Please draw a small support for a cable clamp inside a robot's elbow, 300 a year.

The clamp holds five cables exactly on the forearm's roll axis, so that they do not swing when the forearm turns. Its foot is flat, lies 24 mm below the axis and takes one M4 screw from underneath. The clamp is 12 mm wide along the axis.

Two round posts, Ø10, are there to carry the support. Their end faces look backward and are the datum. They stand 13 mm to each side of the axis and 41 mm below it, and long M4 screws pass through them. The clamp's middle should lie 30 mm behind the datum.

A Ø60 pulley spins on the roll axis and ends 8.5 mm in front of the datum. A motor begins 82 mm behind it.

The cables tug with perhaps 20 N. The space is closed and dry. The support and its clamp are assembled first and then go on as a unit.

Two faces at right angles are needed: one against the post ends, one under the clamp. One folded strip does both. It is laser-cut from 2 mm S235, bent once with a 2 mm inner radius and zinc-plated.

The upright leg lies on the posts, so the whole bracket stays behind them and clear of the pulley. It reaches 47 mm below the axis. The screw holes, Ø4.5, lie 6 mm from side and lower edges, and the corners are rounded about them with the same 6 mm. The flat begins 4 mm below the clamp's seat, so the screw heads clear the bend.

The other leg runs 38 mm back. Its top face is 24 mm below the axis, which puts the cables on centre without packing. The clamp's hole is 30 mm behind the datum, 8 mm from the leg's end.

The cables tug along the axis, 41 mm above the post screws. At 20 N the upright leg sees 0.82 N m there, over the 38 − 2 × 4.5 = 29 mm that the holes leave: 820 / (29 × 2²/6) = 42 MPa. S235 yields at 235 MPa.

CAD program (build123d, mm):

```python
"""Loom bracket. The roll axis is the y axis, +y points backward and +z up; the datum, the posts' end faces, lies at y = -122."""

import math
from typing import NamedTuple
from build123d import *

LEAD_IN = 0.5
SEAL_LEAD, SEAL_ANGLE = 2.5, 20  # the cone that takes in an O-ring: its mouth is 1.8 wider than the bore
PITCH = {3: 0.5, 4: 0.7, 5: 0.8, 6: 1, 8: 1.25, 10: 1.5, 12: 1.5, 16: 2, 20: 1.5, 32: 1.5}  # M12, M20 and M32 are gland threads
CORE_DRILL = {3: 2.5, 4: 3.3, 5: 4.2, 6: 5, 8: 6.8, 10: 8.5, 12: 10.5, 32: 30.5}
CLEARANCE = {3: 3.4, 4: 4.5, 5: 5.5, 6: 6.6, 8: 9, 10: 11, 16: 18}
CLINCH = {3: (4.2, 6.3, 1.5), 4: (5.4, 7.9, 2)}  # self-clinching nuts: shank, body, height
WAYS = {"+X": (1, 0, 0), "-X": (-1, 0, 0), "+Y": (0, 1, 0), "-Y": (0, -1, 0), "+Z": (0, 0, 1), "-Z": (0, 0, -1)}


def facing(at, way):
    """The plane through a point that looks one way."""
    normal = Vector(WAYS.get(way, way))
    return Plane(at, x_dir=(0, 1, 0) if abs(normal.X) > 0.9 else (1, 0, 0), z_dir=normal)


def mirrored(points):
    return [(u, v) for u, v in points] + [(-u, v) for u, v in points[::-1] if u]


class Holes(NamedTuple):
    """Like holes by their mouths, and the side that they open to.
    kind: "drill", "ream" and "nut" (tapped) go through, "tap" and "dowel" are blind, "sink" is flat-bottomed, "seat" is an H7 bore with a lead-in,
    and "seal" is a seat that an O-ring enters."""

    at: list
    way: object
    d: float
    depth: float
    kind: str = "drill"

    def places(self, lift=0):
        return [facing(p, self.way).location * Pos(0, 0, lift) for p in self.at]

    def above(self, grip):
        """The clearance holes in the piece that these threads hold."""
        return Holes([p.position for p in self.places(grip)], self.way, CLEARANCE[self.d], grip)

    def clinched(self):
        """The holes in a sheet whose threads are self-clinching nuts."""
        return Holes(self.at, self.way, CLINCH[self.d][0], self.depth)

    def behind(self):
        """Places on the far face, looking away from it."""
        return [place * Rot(180, 0, 0) for place in self.places(-self.depth)]

    def sunk(self, d, depth):
        return Holes(self.at, self.way, d, depth, "sink")

    def drilled(self):
        """Depth of the drill's full diameter."""
        return self.depth + (3 * PITCH[self.d] if self.kind == "tap" else 1 if self.kind == "dowel" else 0)

    def threads(self):
        return [{"male": False, "d": self.d, "pitch": PITCH[self.d], "from": a.position, "to": b.position} for a, b in zip(self.places(), self.places(-self.depth))]


def bore(at, way, d, depth, kind="seat"):
    return Holes([Vector(at)], way, d, depth, kind)


def turned(profile, at=Plane.XY):
    """A solid of revolution about the plane's z, from (radius, height) corners."""
    return at * Solid.revolve(Face(Wire.make_polygon([(r, 0, z) for r, z in profile])), 360, Axis.Z)


def holes(*patterns):
    """Cuts hole patterns out of the part that is being built."""
    tools = []
    for h in patterns:
        r, air = h.d / 2, 0.01 if h.kind in ("drill", "nut", "ream") else 0
        if h.kind == "seat":
            wall = [(r + LEAD_IN, 0), (r, -LEAD_IN), (r, -h.depth), (0, -h.depth)]
        elif h.kind == "seal":
            wall = [(r + SEAL_LEAD * math.tan(math.radians(SEAL_ANGLE)), 0), (r, -SEAL_LEAD), (r, -h.depth), (0, -h.depth)]
        elif h.kind in ("tap", "dowel"):
            core = CORE_DRILL[h.d] / 2 if h.kind == "tap" else r - 0.1
            wall = [(r, 0), (r, -h.depth), (core, -h.depth), (core, -h.drilled()), (0, -h.drilled() - core * math.tan(math.radians(31)))]
        else:
            wall = [(r, air), (r, -h.depth - air), (0, -h.depth - air)]
        tool = turned([(0, air), *wall])
        tools += [place * tool for place in h.places()]
    add(tools, mode=Mode.SUBTRACT)


def outline(points, radius=0):
    """A face through corners (u, v) or (u, v, radius)."""
    with BuildSketch() as sketch:
        with BuildLine():
            Polyline(*[p[:2] for p in points], close=True)
        make_face()
        for p in points:
            if r := p[2] if len(p) > 2 else radius:
                fillet(sketch.vertices().sort_by_distance((*p[:2], 0))[0], r)
    face = sketch.face()
    return face if face.normal_at().Z > 0 else -face


class Clamp(NamedTuple):
    """Cable clamp on a threaded boss: its bore, its width along the cables, the height of their axis above its foot, and its thread."""

    bore: float
    width: float
    foot: float
    thread: int


SMALL_CLAMP = Clamp(20, 12, 24, 4)
ELBOW_FRONT = -150
J4_SEAT = -162
J4_MOTOR_Y = -118
PLATE_THICK = 4
LOOM_POST_TAPS = Holes([Vector(x, ELBOW_FRONT, z) for x, z in mirrored([(13, -41)])], "+Y", 4, ELBOW_FRONT - J4_SEAT, "nut")
LOOM_BRACKET, LOOM_SHEET = (19, -47, -84), 2  # half width, lower end, rear end
ELBOW_CLAMP_HOLE = bore((0, -92, -SMALL_CLAMP.foot - LOOM_SHEET), "-Z", CLEARANCE[SMALL_CLAMP.thread], LOOM_SHEET, "drill")
POST_LENGTH = J4_MOTOR_Y - PLATE_THICK - ELBOW_FRONT


def bend(start, end, first, second, thick):
    """A right-angle bend along an outer corner line; its legs run the two ways given."""
    start, first, second = Vector(start), Vector(WAYS[first]), Vector(WAYS[second])
    centre = start + (first + second) * 2 * thick
    arc = lambda r: Edge.make_three_point_arc(centre - second * r, centre - (first + second).normalized() * r, centre - first * r)
    ends = [Edge.make_line(centre - way * thick, centre - way * 2 * thick) for way in (first, second)]
    return Solid.extrude(Face(Wire([arc(thick), arc(2 * thick), *ends])), Vector(end) - start)


LOOM_BRACKET_Y = ELBOW_FRONT + POST_LENGTH

(half, low, end), t, y, z = LOOM_BRACKET, LOOM_SHEET, LOOM_BRACKET_Y, -SMALL_CLAMP.foot
leg = lambda root, tip: outline([(-half, root), (half, root), (half, tip, 6), (-half, tip, 6)])
with BuildPart() as bracket:
    extrude(Plane.XY.offset(z - t) * leg(y + 2 * t, end), t)
    add(bend((-half, y, z), (half, y, z), "+Y", "-Z", t))
    extrude(Plane.XZ.offset(-y - t) * leg(z - 2 * t, low), t)
    holes(ELBOW_CLAMP_HOLE, LOOM_POST_TAPS.above(POST_LENGTH + t))

result = bracket.part
```
